At the far end of a belt drive, this pulley turns the belt back. It has no torque to pass on, but it must keep the belt in its lane.

The belt is a 50 mm AT10, toothed face inward, with teeth 2.5 high. To keep both runs parallel, the face between its teeth has to lie on a 119.1 circle. The pulley turns on two sealed 90 × 23 bearings on a standing axle, placed symmetrically about the belt's middle plane with 3 mm between them. Their outer rings turn with the pulley and must not creep in it. The housing's walls are 30 mm either side of the middle plane, and its pocket is 137 high.

The belt's pull is 8.4 kN at rest and up to 10 kN; the speed reaches about 790 rpm. The room is at 5 to 40 °C, and the pulley may run 40 °C warmer. 400 a year.

The belt's teeth ride on a plain tread, so its diameter is 119.1 − 2 × 2.5 = 114.1. The tread is 51 wide, between flanges of 124 that keep the belt in its lane. The whole pulley is 56 wide, which leaves 2 mm to each wall.

The turning outer rings need a press fit, and that decides the material. An aluminium pulley 40 °C warmer would open by about 0.04 mm more than the bearings, enough to lose the fit. C45 steel grows with them. The bore is 89.973, in the middle of N6.

A groove in the middle of the bore takes a 3 mm circlip. It is the shoulder for both bearings, pressed in from opposite sides, so the bore can be one straight cut.

I turn it from thick tube, with tread, bore and groove in one chucking to keep them concentric. It is zinc plated with the bore masked, so the coating doesn't alter the fit.

The part in build123d (millimetres):

```python
"""Idler pulley. A circlip in the middle of the bore is the shoulder for one bearing from each side."""

import math
from build123d import *

LEAD_IN = 0.5
TOOTH_H = 2.5
PULLEY_D = 119.1
BEARING_D = 90
CIRCLIP_GROOVE_D = 93.5
CIRCLIP_GROOVE_W = 3.15
IDLER_D, IDLER_RIM_D, IDLER_W, IDLER_TREAD_W, RIM_FLARE = PULLEY_D - 2 * TOOTH_H, 124, 56, 51, 1
IDLER_BORE = BEARING_D - 0.027  # the middle of N6: the outer rings turn with the idler, whose steel grows as they do when it is warm


def outline(points):
    """A face through points (u, v) or (u, v, corner radius)."""
    with BuildSketch() as sketch:
        with BuildLine():
            Polyline(*[p[:2] for p in points], close=True)
        make_face()
        for radius in sorted({p[2] for p in points if len(p) > 2}):
            spots = [p[:2] for p in points if p[2:] == (radius,)]
            fillet([v for v in sketch.vertices() if any(math.dist((v.X, v.Y), s) < 1e-6 for s in spots)], radius)
    face = sketch.face()
    return face if face.normal_at().Z > 0 else -face


def turned(profile, mode=Mode.ADD):
    """Revolves points (diameter, z) about Z."""
    revolve(Plane.XZ * outline([(p[0] / 2, *p[1:]) for p in profile]), Axis.Z, mode=mode)


def about_middle(half):
    return half + [(d, -z) for d, z in reversed(half)]


with BuildPart() as idler:
    side, groove = IDLER_W / 2, CIRCLIP_GROOVE_W / 2
    turned(about_middle([(IDLER_D, IDLER_TREAD_W / 2), (IDLER_RIM_D, IDLER_TREAD_W / 2 + RIM_FLARE), (IDLER_RIM_D, side), (BEARING_D + 2 * LEAD_IN, side),
                         (IDLER_BORE, side - LEAD_IN), (IDLER_BORE, groove), (CIRCLIP_GROOVE_D, groove)]))

result = idler.part
```
